On our syringe pump, a threaded 8 mm post clamps the syringes from above. With thin syringes it is screwed down so far that its end passes through the deck into the case, where mains leads run. Please design the part that receives the post's end and keeps any liquid that follows it away from those leads.

It mounts in a 6 mm aluminium plate under the deck, in an 11 mm reamed hole on the post's axis, entered from below. The deck's own hole above is 9.5 mm. Measured from the plate's underside, the post's tip comes down at most 25 mm. The post turns as it moves and must never touch. There is no load beyond the part's own weight, but it must not work loose or need attention. Expect water, salt solutions and solvents. Quantity: 500 a year.

Liquid that runs down the post has to be caught and led out of the case, so this is a cup and its drain spout in one piece, with no joint in it. I turn it from 303 stainless bar, drill the drain from the spout's end and the bore from the other, then passivate it, because salt solution may dry inside. 303 can still pit there in time, and dried salt could narrow the drain; both are to be tested.

The bore is 9 mm, which leaves 0.5 mm all round the turning post. Its full diameter reaches 27 mm below the plate, 2 mm past the lowest tip.

The upper end is a spigot of 11.03 mm, pressed into the 11 mm hole, so no screw or sealant is needed. It is 5.5 mm long and so stays 0.5 mm below the plate's top, clear of the deck. Below it the body steps out to 12 mm; the shoulder stops the press at the right depth and gives the long part a 1.5 mm wall. The press pushes through a sleeve that passes over the spout. The cup is 35 mm long, and 83 mm with its spout.

The spout is there because a closed cup misses the brief: what it catches stays there. It holds 2.1 ml, and the post at its lowest takes up to 1.5 ml of that. Anything over about 0.6 ml can then be pushed over the rim into the unsealed seam between plate and deck, and so reach the leads. So a 6 mm spout, 48 mm long, runs down from the cup's end, with a 4 mm drain through it into the bore. It ends 77.5 mm below the plate, which is 2.6 mm below the underside of the case floor, and what it drains drips out under the pump. A hose would need a clamp, which can work loose, and would have to find its hole as the case closes; the spout goes straight in.

I ask the chassis's designer for a 9 mm hole in the floor on the post's axis, which leaves 1.5 mm all round the spout. The earth stud stands only 9.7 mm from that axis, so I also ask for it to move 6 mm forward.

The model, in FreeCAD:

```python
"""Post cup. Takes the clamp post when it is screwed down on thin syringes, and keeps spills from the mains parts under it"""

from math import radians, tan
import FreeCAD as App
import Part
from FreeCAD import Vector

MOUTH = 0.3
CUP_SEAT, CUP_D, CUP_BORE, CUP_SPIGOT, CUP_L = 11, 12, 9, 5.5, 35  # under the post
SPOUT_D, SPOUT_BORE, SPOUT_L = 6, 4, 48  # drains the cup through a hole in the case floor
PRESS = 0.03

CUP_DEEP = CUP_L - 2.5
CUP_BOTTOM = CUP_SPIGOT - CUP_L
SPOUT_END = CUP_BOTTOM - SPOUT_L
SEAT_R = (CUP_SEAT + PRESS) / 2

body = Part.makeCylinder(CUP_D / 2, CUP_L - CUP_SPIGOT, Vector(0, 0, CUP_BOTTOM))
spigot = Part.makeCylinder(SEAT_R, CUP_SPIGOT - MOUTH)
lead_in = Part.makeCone(SEAT_R, SEAT_R - MOUTH, MOUTH, Vector(0, 0, CUP_SPIGOT - MOUTH))
spout = Part.makeCylinder(SPOUT_D / 2, SPOUT_L, Vector(0, 0, SPOUT_END))  # drain spout
cup = body.multiFuse([spigot, lead_in, spout]).removeSplitter()

# bore with the drill's point
bore_end = CUP_SPIGOT - CUP_DEEP
point = CUP_BORE / 2 / tan(radians(70))
cup = cup.cut(Part.makeCylinder(CUP_BORE / 2, CUP_DEEP, Vector(0, 0, bore_end)))
cup = cup.cut(Part.makeCone(0, CUP_BORE / 2, point, Vector(0, 0, bore_end - point)))
cup = cup.cut(Part.makeCylinder(SPOUT_BORE / 2, CUP_L + SPOUT_L, Vector(0, 0, SPOUT_END)))

result = cup.removeSplitter()
Part.show(result)
```
